People work right beside this robot, so its elbow drive needs a smooth housing that also holds the teach button. It carries no load but a push of the hand.

Measure from the elbow axis and the underside of the drive's bracket. The bracket's base is 10 mm thick, with a 42.1 mm nose radius in front and 120 mm of width at the back; M3 screws come up through it at 55 mm behind the axis, 49 mm to each side. A supporting plate, 84 mm wide and 90 high, enters from behind between 70.5 and 78.5 mm. The robot's column stands at 80.5 mm, and cables rise to 108.5 mm.

The button has an M12 thread and a 16 mm head, and sits at the front, 57 mm up. The cover must lift off upward for service. We make 150 a year and can't pay for a mould.

With no mould to be had and no load to carry, the cover is printed in PA12 from nylon powder and painted. One hollow piece replaces a set of bent and joined sheets.

Walls and roof are 2.5 mm thick, but a bevel under the rear of the flanks, 4 mm high, thins the wall there to 1 mm at its lower edge. The walls follow the bracket with a 0.4 mm gap, so the base itself centres the cover. At 114.5 mm high it clears the cables by 3.5 mm. Its back stops 2 mm short of the column.

The back has an opening 84.8 mm wide and 90.5 high, open at the bottom, so the cover drops over the supporting plate and lifts off again without the arm being touched.

Printed threads wear out with repeated service. Two bosses above the base therefore take heat-set M3 inserts, and the screws enter from below, out of sight. At the front, a 17 mm flat seats the button's head on the round nose, and a 20 mm boss behind it gives its nut a flat face.

The model, in CadQuery:

```python
"""Elbow cover. The elbow axis stands at x = 40, the front is toward +x, and z = 0 is the underside of the bracket."""

import math
import cadquery as cq

BASE_D = 178
HOUSING_H = 114.5
HOUSING_BACK = -38.5
HOUSING_R = 45
HOUSING_HALF = 63
HOUSING_CORNER = 7
HOUSING_HOLLOW = 400
ELBOW_X = 40
BUTTON_Z = 57
SKIRT_BEVEL, SKIRT_END = (4, 1.5), 10  # under the rear of the housing's flanks
HOUSING_WALL, HOUSING_SCREWS = 2.5, ((-15, 49), (-15, -49))
BRACKET_T = 10
BRACKET_HALF = 42
BRACKET_TOP = 90
NECK_T = 8
BRACKET_X = HOUSING_BACK + NECK_T


def polar(radius, angle, about=(0, 0)):
    return about[0] + radius * math.cos(math.radians(angle)), about[1] + radius * math.sin(math.radians(angle))


def blend(a, b, ra, rb):
    """The point at ra from a and rb from b, on the right of the line from a to b, and its directions from a and b."""
    apart = math.dist(a, b)
    swing = math.acos((ra * ra + apart * apart - rb * rb) / (2 * ra * apart))
    from_a = math.degrees(math.atan2(b[1] - a[1], b[0] - a[0]) - swing)
    x, y = polar(ra, from_a, a)
    return (x, y), from_a, math.degrees(math.atan2(y - b[1], x - b[0]))


NOSE = (ELBOW_X, 0)
HEEL = (HOUSING_BACK + HOUSING_CORNER, HOUSING_HALF - HOUSING_CORNER)
HOLLOW, NOSE_ANGLE, HEEL_ANGLE = blend(NOSE, HEEL, HOUSING_R + HOUSING_HOLLOW, HOUSING_CORNER + HOUSING_HOLLOW)


def outline(inset=0.0, z=0.0):
    """The housing's plan, drawn in by inset: round nose, hollow flanks, rounded heels and a flat back."""
    nose_r, heel_r = HOUSING_R - inset, HOUSING_CORNER - inset
    nose = polar(nose_r, NOSE_ANGLE, NOSE)
    flank = polar(HOUSING_HOLLOW + inset, (NOSE_ANGLE + HEEL_ANGLE) / 2 + 180, HOLLOW)
    heel = polar(heel_r, HEEL_ANGLE, HEEL)
    corner = polar(heel_r, (HEEL_ANGLE + 180) / 2, HEEL)
    back = (HEEL[0] - heel_r, HEEL[1])

    def flipped(point):
        return point[0], -point[1]

    return (
        cq.Workplane("XY", origin=(0, 0, z))
        .moveTo(*flipped(nose))
        .threePointArc((ELBOW_X + nose_r, 0), nose)
        .threePointArc(flank, heel)
        .threePointArc(corner, back)
        .lineTo(*flipped(back))
        .threePointArc(flipped(corner), flipped(heel))
        .threePointArc(flipped(flank), flipped(nose))
        .close()
    )


def block(x0, x1, width, height):
    return cq.Workplane("XY", origin=(x0, 0, 0)).box(x1 - x0, width, height, centered=(False, True, False))


def disc(d, x0, x1):
    """A disc on the button's axis."""
    return cq.Workplane("YZ", origin=(x0, 0, BUTTON_Z)).circle(d / 2).extrude(x1 - x0)


BUTTON_X = ELBOW_X + HOUSING_R - 1

high, deep = SKIRT_BEVEL
skirt = cq.Solid.makeLoft([outline(deep).val(), outline(0, high).val()], True)
bevel = block(HOUSING_BACK - 1, SKIRT_END, 2 * BASE_D, high).cut(cq.Workplane(obj=skirt))

# the hollow is open below, except for a sill along the back
cavity = (
    outline(HOUSING_WALL)
    .extrude(HOUSING_H - HOUSING_WALL)
    .cut(block(HOUSING_BACK - 1, BRACKET_X - 0.4, 2 * BASE_D, high))
)

# bosses for heat-set inserts
bosses = (
    cq.Workplane("XY", origin=(0, 0, BRACKET_T))
    .pushPoints([(x, y * 1.1) for x, y in HOUSING_SCREWS])
    .slot2D(0.2 * HOUSING_SCREWS[0][1] + 9, 9, 90)
    .extrude(14)
    .intersect(outline(1, BRACKET_T).extrude(14))
)
inserts = cq.Workplane("XY", origin=(0, 0, BRACKET_T)).pushPoints(HOUSING_SCREWS).circle(4 / 2).extrude(8)

result = (
    outline()
    .extrude(HOUSING_H)
    .faces(">Z")
    .edges()
    .fillet(2)
    .cut(bevel)
    .cut(cavity)
    .cut(block(HOUSING_BACK, BRACKET_X, 2 * (BRACKET_HALF + 0.4), BRACKET_TOP + 0.5))
    .union(bosses)
    .cut(inserts)
    .union(disc(20, BUTTON_X - 3.5, BUTTON_X - 0.5))
    .cut(disc(17, BUTTON_X, BUTTON_X + 2))
    .cut(disc(12.3, BUTTON_X - 5, BUTTON_X))
)
```
